Design the holder that joins a drone's landing leg to a flat aluminium plate under its body. It will be welded to the plate.

Take the leg's centre line where it meets the plate as datum. The leg is a 28.6 mm tube that leans 22.1° from the plate's normal. It is one end of a bent hoop, whose other end sits in a second such holder; downward the two splay apart by 31°. Each plate is screwed on from below. The leg's square-cut end stops 8 mm short of the datum, and the leg has a 5.5 mm cross hole 48 mm along, level and square to the lean. Screw heads on the plate come within 22 mm of the datum. A hard landing bends the joint with 120 N m at the plate. A bent leg must come out with hand tools, since the operator's crews change them in the field. Mud and water get in. Make 400 a year.

The leg is round and must come out, so the holder is a piece of tube that the leg slides into, held by one cross bolt. As the hoop's ends splay, the crew first unscrews both plates, then takes out the cross bolts and draws the holders off the legs.

I take 34.9 mm tube with a 3 mm wall. Its bore of 28.9 mm leaves 0.35 mm of play round the leg. With a section modulus of 2,215 mm³, 120 N m gives 54 MPa at the weld. Welding softens 6061-T6 to a yield of roughly 110 MPa, so that holds. Mitred, the outside radius of 17.5 mm reaches 18.8 mm from the datum along the lean. That clears the screw heads and leaves 3.2 mm for the weld.

It is sawn square at one end and mitred to 22.1° at the other, so that it sits flat on the plate. Along the centre line it is 66 mm long, which leaves 58 mm of overlap with the leg. The 5.5 mm hole lies at 48 mm and is drilled in a jig. The coating goes on after the weld.

CAD program (CadQuery, mm):

```python
"""Leg socket. The origin is the datum and z runs down the leg, so it is drawn upside down, with its mouth at the top."""

import math
import cadquery as cq

INCH = 25.4
CLEAR = {3: 3.4, 4: 4.5, 5: 5.5, 6: 6.6, 8: 9}


def sin(degrees):
    return math.sin(math.radians(degrees))


def cos(degrees):
    return math.cos(math.radians(degrees))


LEAN = 16
SPLAY = math.degrees(math.atan(sin(LEAN)))  # each leg leans as far along the aircraft as across it
LEG_TILT = math.degrees(math.acos(cos(LEAN) * cos(SPLAY)))
SOCKET_D = 1.375 * INCH
SOCKET_WALL = 3
SOCKET_L = 66
LEG_BOLT_AT = 48

tube = (
    cq.Workplane("XY", origin=(0, 0, SOCKET_L))
    .circle(SOCKET_D / 2)
    .circle(SOCKET_D / 2 - SOCKET_WALL)
    .extrude(-SOCKET_L - SOCKET_D)
)

below_foot = (
    cq.Workplane(cq.Plane(origin=(0, 0, 0), xDir=(1, 0, 0), normal=(0, sin(LEG_TILT), cos(LEG_TILT))))
    .rect(4 * SOCKET_D, 4 * SOCKET_D)
    .extrude(-2 * SOCKET_D)
)

bolt_hole = (
    cq.Workplane("YZ", origin=(0, 0, LEG_BOLT_AT))
    .circle(CLEAR[5] / 2)
    .extrude(SOCKET_D, both=True)
)

result = tube.cut(below_foot).cut(bolt_hole)
```
